- Keeps a winding off the steel tooth it sits on, in a linear motor fed from a 330 V bus.
- Datum: centre of the tooth, at its root on the yoke (z 0); the tooth points down.
- Tooth: 6.6 wide, 17 high, made of stacked sheets 36 long, give or take 0.25.
- Winding: 3.1 mm of wire on every side and 15 high, 15.2 × 45.2 outside. It slips on afterwards with 0.15 of play a side.
- The next tooth, with the same winding, is 16 mm away.
- The tooth's tip must stay free.
- All of it is then potted in epoxy. A thermal switch trips at 120 °C.
- 5,400 a year.

Across the tooth the room is nearly used up. Of the winding's 15.2 mm, wire takes 6.2 and play 0.3, so 8.7 is left for tooth and insulation. A wall of 0.8 fits that, and 5,400 a year pays for a small mould that can make it. Glass-filled PBT flows into thin walls and stands the heat. The plain grade burns, so it has to be the flame-retardant one, UL 94 V-0.

The sleeve is 16 long, so it covers the 15 mm winding and stops 1 short of the tooth's tip. Half a degree of draft, inside and out, lets it leave the mould. At its narrow end the bore clears the tooth by 0.1 a side. Lengthwise it clears by 0.4, because the stack's length varies by 0.25.

A flange 0.8 thick lies between winding and yoke. It is 15.2 wide like the winding, but 44 long, 0.6 short of it at each end, which leaves room for a gate mark.

The model, in CadQuery:

```python
"""Insulator. A sleeve over the tooth, and a flange against the yoke at z = 0."""

from math import radians, tan
import cadquery as cq

TOOTH_W = 6.6
SHEET_T = 0.5
SHEETS = 72
CORE_W = SHEETS * SHEET_T  # the stack is made up to this, within half a sheet
SLEEVE_L, SLEEVE_T, SLEEVE_DRAFT = 16, 0.8, 0.5
FLANGE_W = 44  # 4 past the stack and 0.6 short of the winding at each end, which leaves room for the gate's vestige
TOOTH_PLAY = 0.1
STACK_PLAY = 0.4
WINDING_L = 15.2
WINDING_R = 4
DOWN = cq.Plane(origin=(0, 0, 0), xDir=(1, 0, 0), normal=(0, 0, -1))


def sleeve_size(beyond=0):
    """The sleeve's bore at the flange, or an outline so far beyond it."""
    out = beyond + SLEEVE_L * tan(radians(SLEEVE_DRAFT))
    return TOOTH_W + 2 * (TOOTH_PLAY + out), CORE_W + 2 * (STACK_PLAY + out)


flange = (
    cq.Workplane(DOWN)
    .rect(WINDING_L, FLANGE_W)
    .extrude(SLEEVE_T)
    .edges("|Z")
    .fillet(WINDING_R)
)
sleeve = (
    cq.Workplane(DOWN)
    .placeSketch(cq.Sketch().rect(*sleeve_size(SLEEVE_T)).vertices().fillet(SLEEVE_T))
    .extrude(SLEEVE_L, taper=SLEEVE_DRAFT)
)
bore = cq.Workplane(DOWN).rect(*sleeve_size()).extrude(SLEEVE_L, taper=SLEEVE_DRAFT)

result = flange.union(sleeve).cut(bore)
```
